The drive shaft of a pipe facer needs a bearing behind its chain sprocket. This part holds that bearing on the chain case's cover and closes the opening.

Datum: the cover's outer face, on the shaft's axis.
- Cover: 4.76 thick, with a hole of 65 and eight M5 nuts on a circle of 80.
- Bearing: 6205, 52 outside and 15 wide, lying from 0 to 15 mm inward. It is fixed on the shaft, and its outer ring must be free to move endways.
- Shaft end: washer and screw head, up to 32 across, reach 12.1 mm outward.
- The shaft is located by its gearbox, so this part must adapt to it by 0.5 mm in any direction.
- Radial load 2.6 kN, 4.7 kN if the discs jam.
- A switch box leaves 50 mm of radius on the outside, and its cable gland 40 mm from 15 mm above the cover.
- Rain, chain grease; 200 a year.

The bearing is already placed by the shaft, so a tight spigot in the cover would fight it. The body is 63 mm in the 65 mm hole, and the screw holes are 6 mm for M5. The carrier slides onto the bearing, finds its place, and is then clamped. Friction has to hold it: eight screws at 5 kN and a coefficient of 0.2 give 8 kN against 4.7.

I turn it from 6061 bar. The joint face and the 52 H7 seat are cut in one chucking, so they are square to each other. The seat runs 1 mm deeper than the bearing, which lets the outer ring float.

The outer end is closed with a 4 mm wall and has 14 mm of depth inside, enough for the screw head. Fingers can't reach the shaft and rain can't fall on it, but the dry joint has no seal, so seepage is to be tested. The 92 mm flange, 7 mm thick, stays clear of the switch box. Powder coat protects the outside; joint face and seat stay bare. So must eight spots of 12 mm under the screws' washers, and the painted cover's face under the flange: at 5 kN the screws stretch by hardly 0.03 mm, and coat that creeps there would let them go slack.

The model, in CadQuery:

```python
"""Bearing carrier. Its flange lies on the chain cover at z = 0, and its blind end hoods the shaft; the tail bearing's outer ring floats along its bore"""

import cadquery as cq

TAIL_D = 52
TAIL_W = 15
CARRIER_D, CARRIER_FLANGE_D, CARRIER_FLANGE_T, CARRIER_H, CARRIER_WALL, CARRIER_FLOAT = 63, 92, 7, 18, 4, 1
CARRIER_CIRCLE = 80
CARRIER_SCREWS = 8
CARRIER_HOLE = 6

flange = (
    cq.Workplane("XY")
    .circle(CARRIER_FLANGE_D / 2)
    .extrude(-CARRIER_FLANGE_T)
    .faces("<Z")
    .edges()
    .chamfer(1)
)

carrier = (
    cq.Workplane("XY", origin=(0, 0, -CARRIER_H))
    .circle(CARRIER_D / 2)
    .extrude(CARRIER_H + TAIL_W)
    .union(flange)
    .faces(">Z")
    .workplane(origin=(0, 0, TAIL_W))
    .cboreHole(2 * (TAIL_D / 2 - CARRIER_WALL), TAIL_D + 0.02, TAIL_W + CARRIER_FLOAT, TAIL_W + CARRIER_H - CARRIER_WALL)  # housing seat 6205, H7
    .faces(">Z or <Z")
    .edges()
    .chamfer(1)
)

screw_holes = (
    cq.Workplane("XY", origin=(0, 0, -CARRIER_FLANGE_T - 1))
    .polarArray(CARRIER_CIRCLE / 2, 0, 360, CARRIER_SCREWS)
    .circle(CARRIER_HOLE / 2)
    .extrude(CARRIER_FLANGE_T + 2)
)

result = carrier.cut(screw_holes)
```
